The beam of a screwdriving gantry, 200 a year, guides a 10 kg head between two columns 646 mm apart. Datum: back face v = 0, centreline u = 0, x from mid-length. Each column brings four M6 screws at u ±43, v 11 and 38, and two 4 mm dowels at u ±31, v 48. Two 15 mm rails, M4 every 60, seat at u ±29.5, v 52. Between them a ball screw turns at v 34, with a nut holder 39 wide; the nut's flange and the screw's bearing blocks are 40 wide. M5 screws come through the back at x -299, -286 and 316, u ±14 to 15. A 9 mm belt on 26 mm pulleys passes through the back, 11 mm from the left end. The carriage leaves room to v 82 beyond u ±47. A cable tray and chain are screwed on top, at u 52: M4 at x 0 and ±280, v 66; M3 at x -266 and -274, v 19.5, and at x -287, v 28. The bit pushes up with 97 N, 178 mm ahead of the rail seats. Screws fall from above.

Milled from solid, this beam would start at 14.7 kg. As a 6063 extrusion it weighs about 4.5 kg, and 129 m a year is enough to justify a die.

The section is 104 mm wide. A channel 42 mm wide lets the nut's flange through with 1 mm each side, and the nut holder with 1.5 mm. The rails sit on ledges beside it, with hollow chambers beneath to save metal, and 5 mm round ports take the M6 end threads. The outer walls, 4.5 mm thick, rise to 81 and shield the rails from falling screws. Those two walls alone hold the head's 98 N to less than 0.01 mm of sag. The bit's 97 N does more: it acts 230 mm ahead of the back and twists the beam. The two closed chambers, with a torsion constant of about 400,000 mm⁴ together, hold the twist at mid-length to 97 × 230 × 646 / (4 × 26,000 × 400,000) = 0.00035 rad, or 0.08 mm at the bit, which is little enough for driving screws.

An extrusion isn't flat enough for rails, so floor and ledges carry 1 mm of stock. Milling both ledges in one set-up makes them parallel and leaves a 1 mm shoulder for each rail. The ends are milled square for the columns. A notch 34 mm wide in the left end lets the belt through.

The part in build123d (millimetres):

```python
"""The beam, drawn lying on its back: y is u, upward in the machine, and z is v."""

from build123d import *

PLATE_10 = 9.53
CLEAR = {3: 3.4, 4: 4.5, 5: 5.5, 6: 6.6, 8: 9}
DOWEL_IN = {4: 8, 6: 7}
DOWEL_FIT = 0.02
RAIL_15 = dict(w=15, h=15, waist=11, pitch=60, screw=4, bore=7.5, sink=5.3)
FLOOR_V = 8
COLUMN_Y = 425
X_L = 646
X_W = 104
X_DEPTH, X_WALL, X_WALL_H, X_LEDGE, X_CHANNEL, X_RAIL_U = 91, 4.5, 81, 52, 21, 29.5
X_BACK = COLUMN_Y + X_DEPTH
X_PORTS, X_END_DOWELS = [(u, v) for u in (-43, 43) for v in (11, 38)], [(-31, 48), (31, 48)]
X_SUPPORT_SCREW_U = 14
X_BEARING_A = -292
X_TAIL_A = 310
X_TAIL_L = 12
X_PLATE_A = -304
X_PLATE_SCREW_U = 15
TRAY_SCREWS = [(x, 450) for x in (-280, 0, 280)]
CHAIN_Y = 506
CHAIN_X = -247
CHAIN_SCREWS, CLAMP_SCREW = [(19, -9.5), (27, -9.5)], (40, -18)
DOWN = (0, 0, -1)
RIGHT = (1, 0, 0)
FRONT = (0, -1, 0)
CUT = Mode.SUBTRACT


def both(size):
    return (-size / 2, size / 2)


def slab(x, y, z, mode=Mode.ADD):
    """A box between two values on each axis."""
    with Locations((min(x), min(y), min(z))):
        Box(max(x) - min(x), max(y) - min(y), max(z) - min(z), align=Align.MIN, mode=mode)


def holes(points, way, d, depth):
    with Locations(*[Plane(p, z_dir=way) for p in points]):
        Cylinder(d / 2, depth, align=(Align.CENTER, Align.CENTER, Align.MIN), mode=CUT)


def dowel_seats(points, way, d, depth=None):
    """Reamed holes that dowels are pressed into."""
    holes(points, way, d - DOWEL_FIT, depth or DOWEL_IN[d] + 1)


def outline(points, plane=Plane.XY):
    """A closed sketch through (x, y) or (x, y, corner radius)."""
    with BuildSketch() as sketch:
        Polygon(*[p[:2] for p in points], align=None)
        for radius in sorted({p[2] for p in points if len(p) > 2}):
            fillet([sketch.vertices().sort_by_distance(p[:2])[0] for p in points if p[2:] == (radius,)], radius)
    return plane * sketch.sketch


def prism(points, plane, length, mode=Mode.ADD):
    extrude(outline(points, plane), amount=length, dir=plane.z_dir, mode=mode)


def oblong(x, y, radius):
    return [(x[0], y[0], radius), (x[1], y[0], radius), (x[1], y[1], radius), (x[0], y[1], radius)]


def mirrored(half):
    """A whole outline from its half at positive x."""
    return half + [(-p[0], *p[1:]) for p in reversed(half)]


def rail_holes(length, rail):
    count = int((length - 12) // rail["pitch"]) + 1
    return [(k - (count - 1) / 2) * rail["pitch"] for k in range(count)]


X_RAIL_L = X_L - 6
X_SEAT = X_RAIL_U + RAIL_15["w"] / 2 + 0.05  # the shoulder that each rail stands against
X_RAIL_SCREWS = [(a, u) for a in rail_holes(X_RAIL_L, RAIL_15) for u in (-X_RAIL_U, X_RAIL_U)]
X_SUPPORT_SCREWS = [(a, u) for a in (X_BEARING_A + 6, X_TAIL_A + X_TAIL_L / 2) for u in both(2 * X_SUPPORT_SCREW_U)]
X_PLATE_SCREWS = [(X_PLATE_A + PLATE_10 / 2, u) for u in both(2 * X_PLATE_SCREW_U)]
TRAY_END_SCREWS = [(CHAIN_X - x, CHAIN_Y + y) for x, y in CHAIN_SCREWS + [CLAMP_SCREW]]


def x_body_section():
    """As extruded, with a millimetre of stock on floor and ledges."""
    out, inside, ledge = X_W / 2, X_W / 2 - X_WALL, X_LEDGE + 1
    with BuildSketch() as section:
        add(outline(mirrored([(out, 0, 1), (out, X_WALL_H), (inside, X_WALL_H), (inside, ledge), (X_CHANNEL, ledge), (X_CHANNEL, FLOOR_V + 1)])))
        for side in (-1, 1):
            room = [(25, 5, 2), (37.5, 5, 2), (37.5, 17, 3), (inside, 17, 2), (inside, 32, 2), (37.5, 32, 3), (37.5, 44, 2), (25, 44, 2)]
            add(outline([(side * u, v, r) for u, v, r in room]), mode=CUT)
        with Locations(*X_PORTS):
            Circle(5 / 2, mode=CUT)
    return section.sketch


with BuildPart() as body:
    extrude(Plane.YZ.offset(-X_L / 2) * x_body_section(), amount=X_L, dir=RIGHT)
    slab(both(X_L), both(2 * X_SEAT), (X_LEDGE, X_DEPTH), CUT)
    slab(both(X_L), both(2 * X_CHANNEL), (FLOOR_V, X_DEPTH), CUT)
    prism(oblong((-X_L, X_PLATE_A - 1), both(34), 7), Plane.XY, FLOOR_V, CUT)  # the belt's way
    holes([(a, u, X_LEDGE) for a, u in X_RAIL_SCREWS], DOWN, 4, 8)
    holes([(a, u, FLOOR_V) for a, u in X_SUPPORT_SCREWS + X_PLATE_SCREWS], DOWN, CLEAR[5], FLOOR_V)
    holes([(x, X_W / 2, X_BACK - y) for x, y in TRAY_SCREWS], FRONT, 4, X_WALL)
    holes([(x, X_W / 2, X_BACK - y) for x, y in TRAY_END_SCREWS], FRONT, 3, X_WALL + 2.5)
    for side in (-1, 1):
        holes([(side * X_L / 2, u, v) for u, v in X_PORTS], (-side, 0, 0), 6, 18)
        dowel_seats([(side * X_L / 2, u, v) for u, v in X_END_DOWELS], (-side, 0, 0), 4)

result = body.part
```
